The tail of a plastic gripper jaw needs a hard face where a piston pushes it. Datum: the jaw's pivot axis, x toward the finger, y outward. The tail is 10 mm wide, lies between y −0.5 and 5, and ends at x −22. The piston has a flat, hard-anodised aluminium nose, 6 mm across, on the line x −19. With the jaw parallel the nose stands at y −1.31. It pushes outward with up to 108 N while the jaw tilts from 8° one way to 2° the other, and the lever must stay within 0.5 mm of 19.

A 4 mm inductive switch looks along x at the tail's end, centred on y 0.5 when the jaw is parallel, and needs magnetic metal there. The piece is moulded into the tail for life. 8,000 a year, greased, 5 to 60 °C.

Hard, magnetic and rustproof together mean 420 stainless. It is stamped soft from 0.46 mm strip in a progressive die, then hardened.

A flat face would bear 2 mm or more off the nose's middle as the jaw tilts, so this one is crowned to R5. The contact then stays between 18.9 and 19.3 mm from the pivot. Over the 5 mm width, 108 N gives about 285 MPa. The flanks fall away at 11° and 5°, which is 3° more than the jaw tilts each way, so only the crown touches.

The strip is a channel, 8 mm long. One leg, 3.3 mm high, lies on the tail's end and is the switch's target. The other, 4.3 mm high, is buried in the plastic as an anchor, with a 1.2 mm hole that the melt fills. The bends have 0.7 mm inside radius.

CAD program (CadQuery, mm):

```python
"""Tail plate. A channel of strip: foot, crowned thrust face and keyed anchor tab. The crown lies on z = 0, the foot's outside on x = 0.
Here z points outward, as y does in the jaw, and the origin lies at the jaw's x -22.46, y -1.31."""

from math import cos, radians, sin, tan
import cadquery as cq

PIVOT_X = 35
BORE_X = 16
OPEN, OVERCLOSE = 8, 2  # degrees each side of parallel
TAIL_L = 22
PLATE_T, PLATE_W, PLATE_FOOT = 0.46, 5, 3.3
PLATE_L, PLATE_BEND_R = 8, 0.7
CROWN_R = 5
FOOT_SLOPE, TAB_SLOPE = OPEN + 3, OVERCLOSE + 3  # the flanks stay clear of the piston over the whole swing
PLATE_TAB, PLATE_KEY_D, PLATE_KEY_AT = 4.3, 1.2, 3  # keyed anchor inside the tail
LEVER = PIVOT_X - BORE_X
CROWN_AT = TAIL_L + PLATE_T - LEVER


def plate_face(x, slope, inset=0):
    """How high a flank of the tail plate, or a plane inset from it, lies over the crown; the slope is negative toward the foot."""
    a = radians(slope)
    return CROWN_R - (CROWN_R - inset) / cos(a) + (x - CROWN_AT) * tan(a)


def plate_section(inset, top):
    """The tail plate's channel, filled up to this height; with an inset, the room inside it."""
    middle, half = radians(TAB_SLOPE - FOOT_SLOPE) / 2, radians(TAB_SLOPE + FOOT_SLOPE) / 2
    ridge, left, right = CROWN_AT + (CROWN_R - inset) * sin(middle) / cos(half), inset, PLATE_L - inset
    face = [(x, plate_face(x, slope, inset)) for x, slope in ((left, -FOOT_SLOPE), (ridge, TAB_SLOPE), (right, TAB_SLOPE))]
    section = cq.Sketch().polygon([*face, (right, top), (left, top), face[0]])
    for corner, radius in zip(face, (PLATE_BEND_R + PLATE_T, CROWN_R, PLATE_BEND_R + PLATE_T)):
        section = section.reset().vertices(cq.selectors.NearestToPointSelector((*corner, 0))).fillet(radius - inset)
    return section.reset()


room = cq.Workplane("XZ").placeSketch(plate_section(PLATE_T, PLATE_TAB)).extrude(PLATE_W, both=True)
above_foot = (
    cq.Workplane("XY", origin=(0, 0, PLATE_FOOT))
    .box(CROWN_AT, PLATE_W, PLATE_TAB, centered=(False, True, False))
)
key = cq.Workplane("YZ", origin=(PLATE_L, 0, PLATE_KEY_AT)).circle(PLATE_KEY_D / 2).extrude(-PLATE_T)

plate = (
    cq.Workplane("XZ")
    .placeSketch(plate_section(0, PLATE_TAB))
    .extrude(PLATE_W / 2, both=True)
    .cut(room)
    .cut(above_foot)
    .cut(key)
)

result = plate
```
